Expansion cards in a server can work out of their sockets during transport. This part bears on a card's upper edge and is set by the builder with a screwdriver.

- It is clamped to the flat face of a steel bar by an M3 x 6 screw with a 7.4 mm washer head. The thread in the bar is 1.8 mm long.
- A fixed steel key, 3 mm wide, 0.8 mm thick and 2.6 mm high, stands out of that face 9 mm below the screw.
- The card is 1.6 mm thick, directly under the screw. Its edge lies anywhere from 20 to 35 mm below it.
- The lid is 25 mm above the screw, and the next card is 20.32 mm to the side.
- It must not scratch or short the card.

Each server has five: 100,000 a year.

The setting range calls for a strip that slides under its screw. PA6 insulates, is tough and moulds quickly at 100,000 a year.

The strip is 11 mm wide, so neighbours on adjacent cards stay clear, and 3 mm thick. That leaves 3 mm of the screw, enough to pass the whole 1.8 mm thread, and lets the key lie within the thickness. One slot, 3.4 mm wide, takes both screw and key; two points in one slot keep the strip upright while the screw is tightened.

The slot gives 20 mm of travel. A V-shaped notch at the foot narrows from 6 to 1.6 mm, so it guides the card's edge in and holds it sideways. Its root reaches from 16 to 36 mm below the screw, which covers the range. At its highest, the strip stands 24 mm above the screw, 1 mm under the lid. Friction alone holds the setting, so its grip is to be tested.

The part in CadQuery (millimetres):

```python
"""Card presser."""

import cadquery as cq

T = 0.8
KEY_DOWN = 9
PRESSER_W, PRESSER_T, PRESSER_UP, PRESSER_TRAVEL, PRESSER_SLOT = 11, 3, 24, 20, 3.4
PRESSER_DOWN = 19


def area(x0, x1, y0, y1, radius):
    return (
        cq.Workplane("XY")
        .center((x0 + x1) / 2, (y0 + y1) / 2)
        .rect(x1 - x0, y1 - y0)
        .extrude(PRESSER_T)
        .edges("|Z")
        .fillet(radius)
    )


# a fork for the card's edge
fork = (
    cq.Workplane("XY", origin=(0, -PRESSER_DOWN, 0))
    .polyline([(-3, 0), (3, 0), (0.8, 3), (-0.8, 3)])
    .close()
    .extrude(PRESSER_T)
)

slot = (
    cq.Workplane("XY")
    .center(0, PRESSER_TRAVEL / 2)
    .slot2D(PRESSER_TRAVEL + PRESSER_SLOT, PRESSER_SLOT, 90)
    .extrude(PRESSER_T)
)

presser = (
    area(-PRESSER_W / 2, PRESSER_W / 2, -PRESSER_DOWN, PRESSER_UP, 1.5)
    .cut(fork)
    .cut(slot)
    .cut(area(-PRESSER_SLOT / 2, PRESSER_SLOT / 2, -KEY_DOWN - T / 2 - 0.1, 1, 0.3))
)

result = presser
```
